This box holds the 230 V parts of a laboratory pump, on a metal deck 5 mm thick. Positions are in mm right and rearward of a 16 mm lead hole in the deck. The deck ends 43 mm right of that hole. M4 fixing threads lie at (6, 37), (36, 37.5) and (21, 1); the last also holds the ear of a 47 × 34 × 20 mm capacitor. Earth tags are screwed to the deck itself at (28, 26) and (21, −11). A rocker switch (cut-out 19.2 × 22, frame 21 × 24) faces left and reaches 20 mm in; a fuse holder (12.5 mm hole, 11.5 mm flats) faces right and reaches 30 mm in; the cord's relief (11.1 mm, 10 mm flats) faces the rear. A separate lid overlaps the top by 1.5 mm, and a grip leaves 34 mm of height above the deck. Expect ethanol wipes and 3,000 a year.

Mains parts call for a flame-retardant insulator, so the box is moulded in PC-ABS V0 with 2 mm walls. It is 90 mm wide: switch and fuse holder reach in from opposite sides and leave 40 mm for their connectors. The length of 64 mm takes the capacitor in front and the fuse holder behind it.

The switch's 21 mm frame sets the height of 27.5 mm, as it must end below the lid's skirt. A lip 1.5 mm high goes inside that skirt, so spills run off outside.

A collar reaches down through the deck's lead hole and covers its metal edge, which could cut the wires. Two windows in the floor let the earth tags lie on the deck itself.

The walls flare by 1° for release, and slides form the three side openings. Three posts take the lid screws; they are cored from below to avoid sink marks.

The model, in CadQuery:

```python
"""Switch box. The origin is the middle of its underside, with x right, y rearward and z up; the deck's lead hole is at (-32, -13)."""

import math

import cadquery as cq

DECK_T = 5
BOX_W, BOX_L, BOX_H, BOX_WALL, BOX_DRAFT = 90, 64, 27.5, 2, 1
BOX_LIP = 1.5
BOX_POSTS = [(-40.5, -27.5), (40.5, 9.5), (-10, 27.5)]
CAPACITOR_AT = (18.5, -12)
EAR_X = -29.5
EAR_T = 2
EAR_SCREW = (CAPACITOR_AT[0] + EAR_X, CAPACITOR_AT[1])
BOX_SCREWS = {(-26, 24): BOX_WALL, (4, 24.5): BOX_WALL, EAR_SCREW: BOX_WALL + EAR_T}  # and what each clamps
LEAD_HOLE, LEAD_HOLE_D = (-32, -13), 16  # passes the leads with their terminals on
EARTHS = [(-4, 13), (-11, -24)]  # screws for the earth of the cord and of the motor
ROCKER_Y, ROCKER_Z, ROCKER_CUT = 7, 15, (19.2, 22)
CORD_X = -36
CORD_Z = 11
CORD_HOLE = (11.1, 10)
FUSE_Y, FUSE_Z, FUSE_HOLE = 21, 16, (12.5, 11.5)


def rounded_rect(width, length, radius):
    return cq.Sketch().rect(width, length).vertices().fillet(radius)


def turned(places, *points):
    """Revolves an outline of (radius, z) about z, at each of the places."""
    solid = cq.Workplane("XZ").polyline(points).close().revolve(360, (0, 0, 0), (0, 1, 0)).val()
    return cq.Workplane("XY").pushPoints(places).eachpoint(lambda loc: solid.moved(loc))


def box_wall(x, y, z, facing):
    """A place on a drafted wall of the switch box: z points out, x down."""
    return cq.Plane(
        cq.Location((x, y, 0), (0, 0, 1), facing)
        * cq.Location((0, 0, 0), (0, 1, 0), BOX_DRAFT)
        * cq.Location((0, 0, z), (0, 1, 0), 90)
    )


ROCKER_SEAT = box_wall(-BOX_W / 2, ROCKER_Y, ROCKER_Z, 180)
CORD_SEAT = box_wall(CORD_X, BOX_L / 2, CORD_Z, 90)
FUSE_SEAT = box_wall(BOX_W / 2, FUSE_Y, FUSE_Z, 0)


def box_room():
    return (
        cq.Workplane("XY")
        .workplane(offset=BOX_WALL)
        .placeSketch(rounded_rect(BOX_W - 2 * BOX_WALL, BOX_L - 2 * BOX_WALL, 1))
        .extrude(BOX_H - BOX_WALL, taper=-BOX_DRAFT)
        .faces("<Z")
        .edges()
        .fillet(0.8)
    )


box = (
    cq.Workplane("XY")
    .placeSketch(rounded_rect(BOX_W, BOX_L, 3))
    .extrude(BOX_H - BOX_LIP, taper=-BOX_DRAFT)
)
lip = (
    cq.Workplane("XY")
    .workplane(offset=BOX_H - BOX_LIP)
    .placeSketch(rounded_rect(BOX_W - 1, BOX_L - 1, 2.5))
    .extrude(BOX_LIP, taper=2)
)
box = box.union(lip).cut(box_room())

box = (
    box.union(turned(BOX_POSTS, (0, 0), (3.6, 0), (3.3, BOX_H), (0, BOX_H)))
    .cut(turned(BOX_POSTS, (0, BOX_H), (1.15, BOX_H), (1.1, BOX_H - 9), (0, BOX_H - 9)))
    .cut(turned(BOX_POSTS, (0, 0), (2.1, 0), (1.8, BOX_H - 11), (0, BOX_H - 11)))
)

# collar that lines the lead hole in the deck
r, end = LEAD_HOLE_D / 2, -DECK_T - 1
box = box.union(turned([LEAD_HOLE], (0, 0), (r - 0.2, 0), (r - 0.3, end), (0, end)))
box = box.cut(turned([LEAD_HOLE], (0, BOX_WALL), (r - 1.7, BOX_WALL), (r - 1.9, end), (0, end)))

box = box.cut(cq.Workplane("XY").pushPoints(list(BOX_SCREWS)).circle(4.5 / 2).extrude(BOX_WALL))

# windows, in which the earth tags and their wires lie on the deck
window = (
    cq.Workplane("XY")
    .polyline([(5.5, -5), (5.5, 5), (-10, 5), (-22, 2), (-22, -2), (-10, -5)])
    .close()
    .extrude(BOX_WALL)
)
for x, y in EARTHS:
    box = box.cut(window.translate((x, y, 0)))

rocker_flare = 2 * 5 * math.tan(math.radians(0.6))
box = box.cut(
    cq.Workplane(ROCKER_SEAT)
    .workplane(offset=-2.5)
    .rect(*ROCKER_CUT)
    .workplane(offset=5)
    .rect(ROCKER_CUT[0] + rocker_flare, ROCKER_CUT[1] + rocker_flare)
    .loft(ruled=True)
)

for seat, (d, flats) in ((CORD_SEAT, CORD_HOLE), (FUSE_SEAT, FUSE_HOLE)):
    hole = cq.Sketch().circle(d / 2).rect(d + 1, flats, mode="i")
    box = box.cut(cq.Workplane(seat).placeSketch(hole).extrude(2.5, both=True))

result = box
```
